Under the rotor of a hammer mill, between the feet of the screens, runs a pocket that holds the cutter bars. It is also the beam on which the screen carriages hinge. One per mill, 20 a year.

Heights are below the shaft's axis. The end walls are 20 mm thick, with 1,540 mm between them, and will be cut to receive the beam. A plug of 100 x 50 mm, 20 mm thick, is welded into each end of it, so that no grit flies out through the walls. Hammers sweep 559. The carriages come within 61 mm of the mid-plane on both sides. Their eyes, 25 mm in radius, turn about pins at 657, 70 mm to each side, in lugs that are welded round the beam's lower corners.

Two cutter bars stand inside on 7 mm of liner and shims, with their undersides at 607. Each takes five M12 screws from below at 150 mm pitch, centred 391 mm from mid-length. The ring that divides the chamber takes two more at mid-length, 56 mm apart across the beam, and stands there with its whole 108 kg.

Four carriages of 49 kg hang on it, half their weight near mid-length. Abrasive grit collects inside.

An open channel does both jobs. No standard steel channel measures 120 x 60 x 10 mm: a UPE 120 has a 5 mm web and 8 mm flanges, and a UPN 120 is only 55 mm deep. So I weld it from S235 flat bar, with two sides of 50 x 10 mm standing on a floor of 120 x 10 mm. The seams lie in bevels on the outside and are ground flush. Then I straighten it and drill twelve holes of 13.5 mm in its floor. Folded from plate, its lower corners would be round where the lugs are welded.

The width of 120 mm fills the room between the carriages with 1 mm to spare each side. The rims lie at 564 mm, 5 mm under the hammers. The floor's upper face comes at 614 mm, where the liner and shims need it, and the underside at 624 mm passes 8 mm over the carriages' eyes.

As a beam it sees about 2,020 N at mid-length, 960 N from the carriages and 1,060 N from the ring: 2.02 kN x 1.54 m / 4 = 778 N·m. Its own 27 kg and 20 kg of bars and liners are spread along it and add 0.46 kN x 1.54 m / 8 = 89 N·m. Together that makes 53 MPa where the two middle holes weaken the floor, under a quarter of S235's yield strength. The ends run through to the walls' outer faces, so they can be welded from outside. Grit is left to the replaceable liner.

The model, in FreeCAD:

```python
"""Trough. x = 0 is its mid-length, and z = 0 its rims, 564 mm below the shaft's axis."""

import FreeCAD as App
import Part
from FreeCAD import Vector

WALL_X, WALL_T = 790, 20  # outer face
INNER_X = WALL_X - WALL_T
TROUGH = (120, 60)
TROUGH_T = 10
DIVIDER_T = 25
DIVIDER_BOLT_Y = 28
CUTTER_BOLT_X = [k * 150 for k in range(-2, 3)]
CHAMBER_MID_X = INNER_X / 2


def grid(us, vs):
    return [(u, v) for u in us for v in vs]


def either(size):
    return -size, size


CLEAR = {4: 4.5, 5: 5.5, 6: 6.6, 8: 9, 10: 11, 12: 13.5, 16: 17.5, 20: 22, 24: 26}  # clearance holes
CUTTER_X = CHAMBER_MID_X + DIVIDER_T / 4
CUTTER_BOLTS = [(x + u, 0) for x, u in grid(either(CUTTER_X), CUTTER_BOLT_X)]
DIVIDER_BOLTS = grid([0], either(DIVIDER_BOLT_Y))

half, deep = TROUGH[0] / 2, TROUGH[1]
trough = Part.makeBox(2 * WALL_X, 2 * half, deep, Vector(-WALL_X, -half, -deep))
channel = Part.makeBox(
    2 * WALL_X,
    2 * (half - TROUGH_T),
    deep - TROUGH_T,
    Vector(-WALL_X, TROUGH_T - half, TROUGH_T - deep),
)
holes = [
    Part.makeCylinder(CLEAR[12] / 2, TROUGH_T, Vector(x, y, -deep))
    for x, y in CUTTER_BOLTS + DIVIDER_BOLTS
]
trough = trough.cut(channel).cut(holes)

result = trough
Part.show(result)
```
